In a battery pack, this part holds one end of four lithium cells in a row along y, 23 mm apart, 21.1 to 21.4 mm across and 70 g each; they enter at z = 0, end at z = 8 mm, and may each press there with 30 N at one point of the rim, while 10 mm nickel strip must cross their ends both ways, below the part's top, at most 2.5 mm higher. Neighbours at +x (23 mm away) and -y (92 mm) bring two dovetail tails per facing cell, centred on it, 16 mm apart, 2.7 mm wide at the tip, 1.4 mm proud and 8 mm high, with 15° flanks and 0.55° taper upward; those at -x and +y have matching sockets, 16.2 mm apart and 2.8 mm wide. All press together by hand along z and part again; 400,000 a year are needed, to UL 94 V-0.

Four cells of uneven diameter need one bore size, so the bore clears them all at 21.5 mm and four V ribs with crests on 21.0 mm do the gripping. A ramp about 2 mm long leads onto each rib.

At this volume the strip is injection moulded in flame-retardant PC-ABS, drawn along z. Bores and sockets widen toward z = 0, where the mould parts.

Tabs 1.8 mm high overhang each bore at four corners. They stop the cell, close the sockets and leave channels of at least 12.8 mm for the nickel.

The tails sit beside the corners of the bores, where there is plastic to root them. Blind holes of 4.3 mm core out the lumps between bores, and one of 2.5 mm the corner that has no socket.

The 23 mm pitch leaves only 0.67 mm of wall beside each bore. That gives the press fit its spring, but filling must be checked in trial shots.

The part in CadQuery (millimetres):

```python
"""Strip."""

from math import radians, sqrt, tan
import cadquery as cq

CELLS = 4
PITCH = 23
DEPTH = 8
DRAFT = 0.55  # degrees
BORE_D = 21.5  # at the stops: it clears the sleeve of a 21700 cell
LEAD_IN = 0.15  # chamfer at the bore's mouth
CREST_D = 21  # 0.1 to 0.4 tight on a 21700 cell, which goes in with 7 to 35 N
RIB_R = 0.4  # from a rib's axis, inside the wall, to its V crest
RIB_L = 2  # straight, below the stop
RIB_RAMP = 3  # lead-in
TAB = 5  # side of a corner tab
TAB_T = 1.8
TAB_R = 1.2
TAB_EDGE_R = 0.2
TAB_DRAFT = 2  # degrees
HOLE_D = 4.3
HOLE_INSET = 3.6
CORNER_HOLE_D = 2.5
CORNER_HOLE_INSET = 2.2
FLOOR = 1.5  # under the holes
FLOOR_R = 0.5
DIMPLE_D = 2
DIMPLE_DEPTH = 0.25
TAIL_W = 2.7  # at the tip, on the cell-entry face
TAIL_OUT = 1.4
TAIL_R = 0.2
TAIL_LEAD = 0.3  # chamfer at the top
TAIL_SPAN = 16  # between the two tails of one cell
FLANK = 15  # degrees
ROOT = 0.5  # the profile runs on so far past the wall's face
GRIP = 0.1  # interference across the pair
PLAY = 0.1  # a socket is so much wider than a tail, so that the outer flanks can't jam
RELIEF = 0.2  # deep
RELIEF_W = 2.2  # at the top
SHUT_OFF = 3  # degrees
LENGTH = CELLS * PITCH
HEIGHT = DEPTH + TAB_T
LEAN = DEPTH * tan(radians(DRAFT))  # of each wall over the frame's depth
TABS_X = PITCH - 2 * LEAN - TAB  # between the tabs' centres: they are flush with the walls
TABS_Y = LENGTH - 2 * LEAN - TAB
SOCKET_SPAN = TAIL_SPAN + PLAY + GRIP
CELL_Y = [(i - (CELLS - 1) / 2) * PITCH for i in range(CELLS)]


def bores():
    """The room of the four cells, widening toward a chamfered mouth, with a V rib on each diagonal."""
    mouth = BORE_D / 2 + LEAN
    side = RIB_R * sqrt(2)
    spacing = (CREST_D / 2 + RIB_R) * sqrt(2)
    ramp = (
        cq.Workplane()
        .wedge(side, RIB_RAMP, side, side / 2, side / 2, side / 2, side / 2, centered=(True, False, True))
        .rotate((0, 0, 0), (1, 0, 0), -90)
    )
    rib = cq.Workplane().rect(side, side).extrude(RIB_L).union(ramp)
    ribs = (
        cq.Workplane(origin=(0, 0, DEPTH - RIB_L))
        .rarray(spacing, spacing, 2, 2)
        .eachpoint(lambda loc: rib.val().moved(loc), True)
    )
    room = (
        cq.Workplane()
        .circle(mouth)
        .extrude(DEPTH, taper=DRAFT)
        .union(cq.Workplane().circle(mouth + LEAD_IN).extrude(2 * LEAD_IN, taper=45))
        .cut(ribs)
    )
    return cq.Workplane().pushPoints([(0, y) for y in CELL_Y]).eachpoint(lambda loc: room.val().moved(loc), True)


def dovetail(width, lead=0):
    """A dovetail that points along +y from a wall at y = 0, and narrows upward."""
    tip = width / 2
    root = tip - (TAIL_OUT + ROOT) * tan(radians(FLANK))
    key = (
        cq.Workplane()
        .polyline([(-root, -ROOT), (root, -ROOT), (tip, TAIL_OUT), (-tip, TAIL_OUT)])
        .close()
        .extrude(DEPTH, taper=DRAFT)
    )
    if lead:
        key = key.faces(">Z").edges().chamfer(lead)
    return key.edges().filter(lambda e: e.Length() > DEPTH / 2 and e.Center().y > 0).fillet(TAIL_R)


def on_edges(key, side, span):
    """Ten copies, two to a cell, along one long side and one end."""
    pair = (-span / 2, span / 2)
    along = [cq.Location((side * PITCH / 2, y + step, 0), (0, 0, 90)) for y in CELL_Y for step in pair]
    across = [cq.Location((step, -side * LENGTH / 2, 0)) for step in pair]
    return cq.Workplane().pushPoints(along + across).eachpoint(lambda loc: key.val().moved(loc), True)


def tails():
    return on_edges(dovetail(TAIL_W, TAIL_LEAD), -1, TAIL_SPAN)


def sockets():
    # A tail slides in from below and stops under the tab. The relief runs on past the wall as the heel of the mould's core
    spread = DEPTH * tan(radians(SHUT_OFF))
    room = (
        cq.Workplane()
        .moveTo(0, RELIEF - (2 * ROOT + spread) / 2)
        .rect(RELIEF_W + 2 * spread, 2 * ROOT + spread)
        .workplane(offset=DEPTH)
        .moveTo(0, RELIEF + LEAN - ROOT)
        .rect(RELIEF_W, 2 * ROOT)
        .loft()
        .union(dovetail(TAIL_W + PLAY))
    )
    return on_edges(room, 1, SOCKET_SPAN)


def tab(length):
    """A raised pad that overhangs the bores beside it."""
    return (
        cq.Workplane()
        .placeSketch(cq.Sketch().rect(TAB, length).vertices().fillet(TAB_R))
        .extrude(TAB_T, taper=TAB_DRAFT)
        .faces(">Z")
        .edges()
        .fillet(TAB_EDGE_R)
    )


dimple_r = (DIMPLE_D**2 / 4 + DIMPLE_DEPTH**2) / (2 * DIMPLE_DEPTH)

# Frame with dovetails and ribbed bores
strip = (
    cq.Workplane()
    .rect(PITCH, LENGTH)
    .extrude(DEPTH, taper=DRAFT)
    .union(tails())
    .cut(sockets())
    .cut(bores())
)

# Corner tabs and double tabs: four stops to each bore
corner_tab = tab(TAB).val()
double_tab = tab(2 * TAB).val()
top = cq.Workplane(origin=(0, 0, DEPTH))
strip = strip.union(
    top.rarray(TABS_X, TABS_Y, 2, 2).eachpoint(lambda loc: corner_tab.moved(loc), True)
).union(
    top.rarray(TABS_X, PITCH, 2, CELLS - 1).eachpoint(lambda loc: double_tab.moved(loc), True)
)

# Blind holes
holes = (
    cq.Workplane(origin=(0, 0, HEIGHT))
    .rarray(PITCH - 2 * HOLE_INSET, PITCH, 2, CELLS - 1)
    .circle(HOLE_D / 2)
    .moveTo(CORNER_HOLE_INSET - PITCH / 2, LENGTH / 2 - CORNER_HOLE_INSET)
    .circle(CORNER_HOLE_D / 2)
    .extrude(FLOOR - HEIGHT, taper=DRAFT)
    .faces("<Z")
    .edges()
    .fillet(FLOOR_R)
)
strip = strip.cut(holes)

# Dimples
dimples = (
    cq.Workplane(origin=(0, 0, HEIGHT + dimple_r - DIMPLE_DEPTH))
    .pushPoints([(TABS_X / 2, -TABS_Y / 2), (TABS_X / 2, TABS_Y / 2)])
    .sphere(dimple_r)
)
result = strip.cut(dimples)
```
